The vertical axis of a dispensing head needs a body that holds its rail, drive and covers. 200 are built a year.

Datum: x 0 on the rail, z 0 at the rail seat, z forward, y up.
- Rail, 15 mm, M4 at y −115, −55, 5, 65; needs a side stop.
- Carriage behind: M5 at x ±42, y 63.5 and −47.5; 6 mm dowels at (−25, 63.5) and (25, −47.5).
- Slide inside, 103 mm wide; its arms leave forward beside an 88 mm front cover.
- Motor, 56.4 square, axis at z 50; with brake it ends at y 205.
- Cross walls centred at y 110 and −164, the lower one ending at −173: M4 at x ±18 and ±26, 5 mm dowels at ±34.
- Top cap: M4 at x ±40, z −4.
- Chain bracket behind: M4 at x ±20, y 148; two cables, 4 and 5 mm, enter at (20, 178).
- Load: 7 kg on the slide, 330 N peak along y.

Two neighbours set the section. The slide is 103 mm wide; with 1.5 mm free on each side and 4 mm walls the body becomes 114 mm wide. The motor reaches 50 + 28.2 = 78.2 mm, so the walls stand 80 mm high and the cover clears it.

The body is an open channel, extruded in 6063-T6 and sawn to 391 mm. That covers the lower wall and leaves 13 mm above the brake. The open front lets rail, slide and drive go in from one side.

The 8 mm floor does the precise work. Its seat and a 2 mm rib for the rail are milled in one set-up with the dowel holes, so the cross walls line up with the rail. The carriage screws are countersunk from inside, out of the slide's way. The cables get a 24 mm hole, which leaves room for a rubber sleeve.

The part in OpenSCAD (millimetres):

```openscad
// Z housing.

$fn = 96;
eps = 0.01;

PITCH = [[3, 0.5], [4, 0.7], [5, 0.8], [6, 1], [8, 1.25]];
CORE = [[3, 2.5], [4, 3.3], [5, 4.2], [6, 5], [8, 6.8]];
CLEAR = [[3, 3.4], [4, 4.5], [5, 5.5], [6, 6.6], [8, 9]];
COUNTERSINK = 2.24;  // head of ISO 10642, in diameters
OVERTRAVEL = 3;
SLED_L = 120;
BUFFER_L = 17;
STOP_T = 10;
FLOOR_T = 8;
RAIL_W = 15;
RAIL_PITCH = 60;
SHOULDER = [3, 2];  // milled rib that the rail is set against
SLED_DOWEL = 6;
BEAM_H = 118;
BEAM_Z = 560;
BEAM_TOP = BEAM_Z + BEAM_H / 2;
FRAME_DOWEL = 5;
CARRIAGE_SCREWS = [55.5, 42];
CARRIAGE_DOWEL_Y = 25;
CHAIN_H = 20;
CHAIN_PITCH = 26;
CHAIN_KINK = 30;
CHAIN_R = CHAIN_PITCH / 2 / sin(CHAIN_KINK / 2);
CHAIN_FOOT = CHAIN_H / 2 + 1;
CHAIN_Z = BEAM_TOP + CHAIN_FOOT;
SLIDE_Z = 552;
Z_TRAVEL = 100;
Z_UP = 28;
Z_DOWN = Z_TRAVEL + 2 * OVERTRAVEL - Z_UP;
HEAD_W = 114;
HEAD_D = 80;
HEAD_WALL = 4;
HEAD_TOP = 218;
HEAD_FOOT_T = 18;
BULKHEAD_Y = Z_UP + SLED_L / 2 + BUFFER_L;
HEAD_FLOOR = -(Z_DOWN + SLED_L / 2 + BUFFER_L);
HEAD_BOTTOM = HEAD_FLOOR - HEAD_FOOT_T;
WALL_SCREW_X = [18, 26];
WALL_DOWEL_X = 34;
Z_RAIL_Y = (Z_UP - Z_DOWN) / 2;
Z_RAIL_HOLES = [for (k = [-1.5, -0.5, 0.5, 1.5]) Z_RAIL_Y + k * RAIL_PITCH];
HEAD_WAY = [20, CHAIN_Z + 2 * CHAIN_R - SLIDE_Z];  // cable hole in the housing's back
HEAD_WAY_D = 24;
CHAIN_BRACKET_SCREWS = [for (x = [-20, 20]) [x, 148]];
TOP_CAP_SCREW_X = 40;

CARRIAGE_TAPS = [for (i = [-1, 1], j = [-1, 1]) [i * CARRIAGE_SCREWS[0], j * CARRIAGE_SCREWS[1]]];
CARRIAGE_DOWELS = [for (s = [-1, 1]) [s * CARRIAGE_SCREWS[0], s * CARRIAGE_DOWEL_Y]];

WALL_Y = [BULKHEAD_Y + STOP_T / 2, HEAD_BOTTOM + HEAD_FOOT_T / 2];
WALL_SCREWS = [for (y = WALL_Y, s = [-1, 1], x = WALL_SCREW_X) [s * x, y]];
WALL_DOWELS = [for (y = WALL_Y, s = [-1, 1]) [s * WALL_DOWEL_X, y]];

// Points of the carriage, as they lie on the Z housing.
function on_carriage(points) = [for (p = points) [p[1], BEAM_Z - SLIDE_Z - p[0]]];

// Plain holes through the floor, with a 90 degree mouth of that diameter.
module drill(points, d, mouth = 0) {
    for (p = points) translate(p) {
        translate([0, 0, -FLOOR_T - eps])
            cylinder(d = d, h = FLOOR_T + 2 * eps);
        if (mouth > 0)
            translate([0, 0, -mouth / 2])
                cylinder(r1 = 0, r2 = mouth / 2 + eps, h = mouth / 2 + eps);
    }
}

// Blind thread for a screw that goes in by grip, ending in the drill's point.
module tap(m, grip) {
    core = lookup(m, CORE);
    thread_depth = grip + 1.5 * lookup(m, PITCH);
    core_depth = grip + 3.5 * lookup(m, PITCH);
    rotate_extrude()
        polygon([
            [0, eps],
            [m / 2, eps],
            [m / 2, -thread_depth],
            [core / 2, -thread_depth],
            [core / 2, -core_depth],
            [0, -core_depth - 0.3 * core]
        ]);
}

module countersink(points, m) {
    drill(points, lookup(m, CLEAR), COUNTERSINK * m);
}

// The rib on that side of the rail at x.
module rail_shoulder(x, side) {
    translate([x + side * (RAIL_W + SHOULDER[0]) / 2 - SHOULDER[0] / 2, -eps])
        square([SHOULDER[0], SHOULDER[1] + eps]);
}

module housing_section() {
    half = HEAD_W / 2;
    translate([-half + 2, -FLOOR_T])
        square([HEAD_W - 4, FLOOR_T]);
    for (s = [0, 1]) mirror([s, 0]) hull() {
        translate([half - 2, -FLOOR_T + 2]) circle(2);
        translate([half - 1.5, HEAD_D - 1.5]) circle(1.5);
        translate([half - HEAD_WALL + 0.5, HEAD_D - 0.5]) circle(0.5);
    }
    rail_shoulder(0, -1);
}

module housing() {
    difference() {
        translate([0, HEAD_TOP, 0])
            rotate([90, 0, 0])
                linear_extrude(HEAD_TOP - HEAD_BOTTOM)
                    housing_section();
        drill(concat([for (y = Z_RAIL_HOLES) [0, y]], CHAIN_BRACKET_SCREWS), 4);
        countersink(on_carriage(CARRIAGE_TAPS), 5);
        drill(on_carriage(CARRIAGE_DOWELS), SLED_DOWEL);
        drill([HEAD_WAY], HEAD_WAY_D);
        drill(WALL_SCREWS, lookup(4, CLEAR));
        drill(WALL_DOWELS, FRAME_DOWEL);
        for (s = [-1, 1])
            translate([s * TOP_CAP_SCREW_X, HEAD_TOP, -FLOOR_T / 2])
                rotate([-90, 0, 0])
                    tap(4, 7.5);
    }
}

housing();
```
